- Job: leads a cargo tray's runner onto the front end of its rail in a drone's hold, by hand and partly by feel.
- Datum: the rail's front end, at the foot of its web's outboard face; x forward, u outboard, v up.
- Rail: Z profile, 1.5 thick. Web from u = -1.5 to 0; foot flange inboard, top at v = 1.5; top flange out to u = 12, v = 12.5 to 14, with a 0.5 plastic strip clipped round it.
- Runner: hooks round that flange. Its inside spans v = 11.5 to 14.55 and reaches u = 13.2; its lower lip starts at u = 4. It has 0.7 of play to each side. Round rivet heads hang under its inboard part and pass the guide as the tray slides: 5.2 across, 1.8 deep, centred on u = -5, their base at v = 14.5.
- Load: up to 80 N down on the tip, when the loaded tray's rear end rests on one side.
- Rain and grit.
- 30 a year, and 30 mirrored.

The runner can't drop over the full flange, because its lip reaches in to u = 4. So the guide begins narrow. Its tip is 1 mm wide outboard of the datum and only 2 mm at x = 20, so the runner can be laid on it from above. From there the flange widens to 12.5 mm at x = 3 and steers the runner into its hook. It is 2.5 mm thick, v = 12 to 14.5, level with the plastic strip, and the last 9 mm of its top slope down.

The flange's inboard edge stands at u = -1.5, flush with the rail's web, to let the runner's rivet heads pass. They reach out to u = -2.39. If the flange were as wide inboard as the block under it, to u = -2.5, they would overlap by 0.11 mm on both sides at once, and by 0.81 mm on one side when the runner has used up its play. The flush edge leaves 0.19 mm at full play, as along the rail.

A tongue runs 18 mm back along the inboard side of the rail's web and is bonded there. At the rail's end it alone carries the load: 80 N × 30 mm on 6.35 x 10.35 mm gives 21 MPa, about half of what PA12 bears. Sintering makes the taper and tongue in one piece without a tool, which suits 30 of each hand.

The part in CadQuery (millimetres):

```python
"""Port rail guide. The rail's nose, about its end. The runner is laid on the narrow tip, and the flange then widens into its hook."""

import cadquery as cq

BOND = 0.15
RAIL_HIGH = 14
RAIL_WALL = 1.5
RAIL_LIP = 12
GLIDE = 0.5
GUIDE_LONG = 30


def block(x0, x1, y0, y1, z0, z1):
    return (
        cq.Workplane("XY", origin=(min(x0, x1), min(y0, y1), min(z0, z1)))
        .box(abs(x1 - x0), abs(y1 - y0), abs(z1 - z0), centered=False)
    )


def handed(shape, side):
    return shape if side > 0 else shape.mirror("XZ")


side = 1

low, high, wide, inner = RAIL_HIGH - RAIL_WALL - GLIDE, RAIL_HIGH + GLIDE, RAIL_LIP + GLIDE, -RAIL_WALL - 1

part = (
    cq.Workplane("XY", origin=(0, 0, low))
    # Flush with the rail's web inboard, where the runner's rivet heads pass
    .polyline([(BOND, -RAIL_WALL), (GUIDE_LONG, -RAIL_WALL), (GUIDE_LONG, 1), (GUIDE_LONG - 10, 2), (3, wide), (BOND, wide)])
    .close()
    .extrude(high - low)
    .union(block(BOND, GUIDE_LONG, inner, 1, low - 4, low))
    .union(block(-18, GUIDE_LONG, -8, -RAIL_WALL - BOND, RAIL_WALL + BOND, low))
)

ramp = (
    cq.Workplane("XZ")
    .polyline([(GUIDE_LONG - 9, high), (GUIDE_LONG + 1, high - 2.2), (GUIDE_LONG + 1, high + 1), (GUIDE_LONG - 9, high + 1)])
    .close()
    .extrude(20, both=True)
)
part = part.cut(ramp)

result = handed(part, side)
```
